A dresser's rear opening needs closing against dust, and its case must stay square when the owner slides it sideways with about 300 N.

From the middle of the case's lower edge, the end panels' outer faces lie 786 mm left and right, and their rear edges are 15 mm wide. A top panel overhangs at a height of 764 mm and projects 3 mm to the rear. Solid rails cover heights 0 to 91.5 and 672.5 to 764 mm, and an upright 24 mm wide stands in the middle.

Mirror supports are held to the rails by 4.2 mm screws, 300 mm left and right, at heights 25, 65, 697.5 and 737.5. Wall restraints use 4.2 mm screws too, 640 mm left and right, at 718.25. All of them pass through this part. It faces the wall, and 6,000 are needed yearly.

Only the overhang of the top limits the thickness, and 3 mm MDF fills it exactly. As a single sheet it braces the whole case: 300 N along its 1,569 mm width is only 0.06 MPa in shear, so the nailing round it matters more than the board.

I cut it 1,569 x 764 mm. That keeps each side edge 1.5 mm inside the end panel's outer face, where it cannot be seen or catch, and still covers 13.5 mm of the panel's edge for nails. More nails go into the rails and the middle upright. They need no holes of their own.

The ten screw holes are 4.5 mm for 4.2 mm screws. The threads therefore pass freely and bite in the solid rails, clamping supports and straps through the sheet instead of relying on it. Sheets can be sawn in stacks, so I keep the outline a plain rectangle.

The model, in OpenSCAD:

```openscad
// Back.

$fn = 96;

WIDTH = 1575;
HEIGHT = 867;
FOOT_H = 88;
FACE_H = HEIGHT - FOOT_H;
PANEL_T = 15;
BACK_T = 3;
BACK_INSET = 3;
END_H = FACE_H - PANEL_T;
RAIL_H = 91.5;
TOP_RAIL_Z = END_H - RAIL_H;
BIG_CLEAR = 4.5;
SUPPORT_X = 300;
SUPPORT_SCREWS = [25, 65];
STRAP_X = 640;
STRAP_Z = RAIL_H / 2;
BOTH = [-1, 1];
eps = 0.01;

SUPPORT_SCREW_Z = [for (rail = [0, TOP_RAIL_Z], z = SUPPORT_SCREWS) rail + z];

module hole(x, z) {
    translate([x, -eps, z])
        rotate([-90, 0, 0])
            cylinder(d = BIG_CLEAR, h = BACK_T + 2 * eps);
}

module holes() {
    for (s = BOTH) {
        for (z = SUPPORT_SCREW_Z)
            hole(s * SUPPORT_X, z);
        hole(s * STRAP_X, TOP_RAIL_Z + STRAP_Z);
    }
}

module back() {
    width = WIDTH - 2 * BACK_INSET;
    difference() {
        translate([-width / 2, 0, 0])
            cube([width, BACK_T, END_H]);
        holes();
    }
}

back();
```
